The engine of a generator set draws its fuel from a flat tank in the skid and returns what it doesn't burn. Both lines enter through the tank's lid and need the same pipe.

Heights are from the lid's top face.

- A 10 mm plate of S235 lies on the lid, with a 14.2 mm hole for each pipe. The joint must be tight.
- The tank's floor is 282 mm down. Inside, the tank measures 3.09 × 1.29 m.
- It is filled with 920 l, of which at least 640 l must be usable. Water and dirt settle on the floor.
- A hose of 14 mm bore comes from above, ends 30 mm up and needs 50 mm of pipe. There is no pressure in it.
- The engine burns up to 115 l/h.
- We need 400 a year, two for each set.

Suction decides the lower end. The pipe stops 26 mm above the floor, clear of settled water and dirt. That leaves 3.09 × 1.29 × 0.026 m = 104 l behind and 816 l to use, where 640 l are asked. Each further 10 mm would cost another 40 l.

The return takes the same length. It lets fuel out below the surface, where it doesn't splash and froth, and the shop has one piece to cut.

The pipe is S235 tube, 14 × 2 mm, sawn to 336 mm and welded into the plate, which is the same steel. Its 10 mm bore passes the 115 l/h that is burned at 0.4 m/s. The feed also carries what the engine returns: even if that is twice what it burns, 345 l/h run at 1.2 m/s and lose some 2 kPa in the pipe, which is little for a feed pump.

It rises 80 mm above the lid: 50 mm for the hose, and 20 mm between the hose's end and the plate. The end is plain, without a bead, because no pressure pushes the hose off.

CAD program (CadQuery, mm):

```python
"""Standpipe."""

import cadquery as cq

DECK = 300

TANK_FLOOR = 14
FUEL_D = 14
STANDPIPE_UP = 80
FUEL_WALL = 2
STANDPIPE_Z = (TANK_FLOOR + 30 - DECK, STANDPIPE_UP)


def tube(d, wall, z0, z1):
    return (
        cq.Workplane("XY", origin=(0, 0, z0))
        .circle(d / 2)
        .circle(d / 2 - wall)
        .extrude(z1 - z0)
    )


result = tube(FUEL_D, FUEL_WALL, *STANDPIPE_Z)
```
